Mud and fingers must be kept off a robot's track where it runs over a wheel, and this level cover closes that gap between two upright walls, each 8 mm thick, 182 mm apart inside. Measured along the track from the wheel's axis, the walls' flat tops, 184 mm above it, have M4 threads in mid-thickness at 0 and 52 mm; a sloping deck ends about 24 mm in front of the axis, and the walls end 72 mm behind it. The track passes 14 mm below the walls' tops, a motor hangs about 17 mm above them at the front edge, a hand may press with 200 N, and six covers are needed a year.

With 14 mm free below and about 17 mm above, a flat plate is the simplest cover. It is 6 mm thick, which leaves about 11 mm under the motor and all 14 mm over the track. It covers both walls at 198 mm wide and runs from 21 mm in front of the axis to 72 mm behind, just short of the deck. Four M4 screws hold it, so it comes off quickly for work on the track.

Five pockets, 4 mm deep, take out nearly half the mass and leave a 2 mm floor. Strips 5 mm wide at front and rear carry the load from wall to wall. A 200 N hand in the middle gives 200 × 190 / 4 = 9.5 N m on about 92 mm³, or 103 MPa. That is safe in 6061, but the fender is not a step: a man's full weight would bend it.

It is milled from plate in one clamping, and anodised.

The part in OpenSCAD (millimetres):

```openscad
// Fender.

$fn = 96;

CLEAR_4 = 4.5;
PLATE = 8;
SPAN = 182;
THIGH_WIDE = SPAN + 2 * PLATE;
FENDER_ENDS = [-21, 72];
FENDER_SCREWS = [0, 52];
DECK_THICK = 6;

eps = 0.01;
half = THIGH_WIDE / 2;

module oblong(x0, x1, y0, y1, radius) {
    translate([x0 + radius, y0 + radius])
        offset(r = radius)
            square([x1 - x0 - 2 * radius, y1 - y0 - 2 * radius]);
}

difference() {
    linear_extrude(DECK_THICK)
        oblong(FENDER_ENDS[0], FENDER_ENDS[1], -half, half, 3);

    for (y = [-70, -35, 0, 35, 70])
        translate([0, 0, 2])
            linear_extrude(DECK_THICK - 2 + eps)
                oblong(FENDER_ENDS[0] + 5, FENDER_ENDS[1] - 5, y - 15, y + 15, 6);

    for (x = FENDER_SCREWS, side = [-1, 1])
        translate([x, side * (half - PLATE / 2), -eps])
            cylinder(d = CLEAR_4, h = DECK_THICK + 2 * eps);
}
```
